Small school robots run on smooth, often dusty indoor floors, and their tyres must grip well and be changed by hand. The rim has a bed 49.2 mm across and 23.2 mm wide between lips 52 mm across, the axle stands 33 mm above the floor, a foam ring, when free 61 mm across, 19 mm wide and 6.5 mm thick, supports the tyre from within, and the robot's wall lies 17 mm from the wheel's middle plane. Each tyre carries 4.5 N while the motor can pull with 5.8 N at its rim; 6,000 a year, the same for left and right.

Grip comes first, so the tyre is natural rubber, pressed and cured round a core. The motor's 5.8 N on a load of 4.5 N would need a friction coefficient of 1.3. On dusty floors the tyre slips first, which spares the gears.

The outside is 66 mm, to suit the axle's height, and the width 26 mm, which leaves 4 mm to the wall. The carcass is 2 mm thick, soft enough to flatten on its foam.

The beads are moulded 47.6 mm across, so they sit on the bed with 3% of stretch. To pass the lip they stretch by 9%, which rubber allows by hand. Drawing the tyre off its core stretches them by 27%, which natural rubber also stands.

Six rows of thirty slanted blocks, 0.8 mm high, give dust somewhere to go. The pattern looks the same when the tyre is turned round, so it fits either side.

CAD program (build123d, mm):

```python
"""Tyre."""

import math
from build123d import *

SIDES = (1, -1)  # the two halves of the tread
WHEEL_D = 66
RIM_HALF = 13.2
LIP_R, LIP_T = 26, 1.4
BED_R, BED_HALF = 24.6, 11.6
TYRE_HALF = 13
CARCASS_R, CARCASS_T = 32.2, 2
BEAD_IN = 9.6
TYRE_STRETCH = 0.8  # the beads are drawn free, and stretch 3% over the rim
TREAD_PITCHES = 30
BLOCK_L = 5
TREAD_ROWS = [(2.3, 2.5, 0.9, 20), (5.8, 2.5, 1.1, -20), (9.8, 3.7, 0, -10)]  # across, width, lead, skew


def tyre_section():
    bead, inner, lip = BED_R - TYRE_STRETCH, CARCASS_R - CARCASS_T, RIM_HALF - LIP_T
    with BuildSketch(Plane.XZ) as section:
        with BuildLine():
            Polyline((CARCASS_R, BED_HALF), (CARCASS_R, 0.5), (CARCASS_R + 0.4, 0.3), (CARCASS_R + 0.4, 0), (inner, 0), (inner, BEAD_IN))
            RadiusArc((inner, BEAD_IN), (inner - 1.2, BEAD_IN + 1.2), -1.2)
            Polyline((inner - 1.2, BEAD_IN + 1.2), (bead, BEAD_IN), (bead, BED_HALF), (LIP_R + 0.05, lip), (LIP_R + 0.05, TYRE_HALF - 0.4))
            ThreePointArc((LIP_R + 0.05, TYRE_HALF - 0.4), (LIP_R + 2.5, TYRE_HALF), (CARCASS_R - 1.4, TYRE_HALF - 0.3))
            RadiusArc((CARCASS_R - 1.4, TYRE_HALF - 0.3), (CARCASS_R, BED_HALF), 2)
        make_face()
        mirror(about=Plane.XZ)
    return section.sketch


with BuildPart() as blocks:  # one pitch of the tread: six slanted blocks
    with BuildSketch(Plane.YZ.offset(CARCASS_R - 0.7)):
        for across, width, lead, skew in TREAD_ROWS:
            slant = width / 2 * math.tan(math.radians(skew))
            corners = [(lead + end * BLOCK_L / 2 + edge * slant, across + edge * width / 2) for end, edge in ((-1, -1), (1, -1), (1, 1), (-1, 1))]
            for side in SIDES:
                Polygon(*[(side * y, side * z) for y, z in corners], align=None)
    extrude(amount=2)
    Cylinder(WHEEL_D / 2, 2 * TYRE_HALF, rotation=(0, 0, 180), mode=Mode.INTERSECT)
with BuildPart() as tyre:
    revolve(tyre_section(), Axis.Z)
    with PolarLocations(0, TREAD_PITCHES, 2):
        add(blocks.part)

result = tyre.part
```
